Background: this bolt holds an electric hand on its forearm, and is the pivot on which the wrist turns.

Requirements, measured from the floor of the hexagon pocket in the hand's hub:
- The pocket is 18.2 mm across flats and 3 mm deep, and must keep the bolt from turning. A 12.9 mm hole leads on from it.
- The forearm's plastic cap turns on the bolt from 6 to 13.2 mm, in a 12.9 mm hole.
- A 1/2-20 UNF lock nut, 8 mm high, sits from 16 to 24 mm and is adjusted by a fraction of a turn.
- Leads run through the middle. A plug 6 mm across its corners must pass beside a 1.6 mm lead.
- Tension: up to 170 N, from the springs and a 1 kg load in the hand.
- As light as practical; sweat. Yearly need: 100.

The plug and the lead beside it need at most 7.6 mm, so the bore is 8 mm, with 0.5 mm chamfers at both mouths to spare the insulation. That leaves about 47 mm² at the thread's root. 170 N / 47 mm² is under 4 MPa, so 6061-T6 aluminium is ample, at a third of steel's weight.

It is turned from 18 mm hexagon bar, so the head that keys in the hub needs no milling. The head is 3 mm high and ends flush with the pocket.

The shank is 26 mm long, 2 mm past the nut, with a 0.9 mm lead chamfer. Only its last 13 mm are threaded: the cap then turns, but for its last 0.2 mm, on a plain shank instead of on thread crests, and the nut still has 3 mm of thread in hand for setting. The thread must be shortened to 12 mm: it then starts at 14 mm, clear of the cap, and leaves the nut 2 mm, still over a full turn.

The model, in build123d:

```python
"""Wrist bolt."""

from build123d import *

FAR = 60  # overrun of cuts
BOLT_D = 12.7
BOLT_AF = 18
BOLT_HEAD = 3
BOLT_L = 26
BOLT_BORE = 8
BOLT_LEAD = 0.9
BOLT_MOUTH = 0.5
ABOVE = (Align.CENTER, Align.CENTER, Align.MIN)
BELOW = (Align.CENTER, Align.CENTER, Align.MAX)


def post(places, d, length, mode=Mode.ADD):
    """A cylinder from each place along its z; backward if the length is negative."""
    with Locations(*places):
        Cylinder(d / 2, abs(length), align=ABOVE if length > 0 else BELOW, mode=mode)


def bore(places, d, length):
    post(places, d, length, Mode.SUBTRACT)


with BuildPart() as bolt:
    with BuildSketch():
        RegularPolygon(BOLT_AF / 2, 6, major_radius=False)
    extrude(amount=BOLT_HEAD)
    post([(0, 0, 0)], BOLT_D, -BOLT_L)
    chamfer(bolt.edges().sort_by(Axis.Z)[0], BOLT_LEAD)
    bore([(0, 0, BOLT_HEAD)], BOLT_BORE, -FAR)
    chamfer(bolt.edges().filter_by(GeomType.CIRCLE).filter_by(lambda e: e.radius < BOLT_BORE / 2 + 0.1), BOLT_MOUTH)

result = bolt.part
```
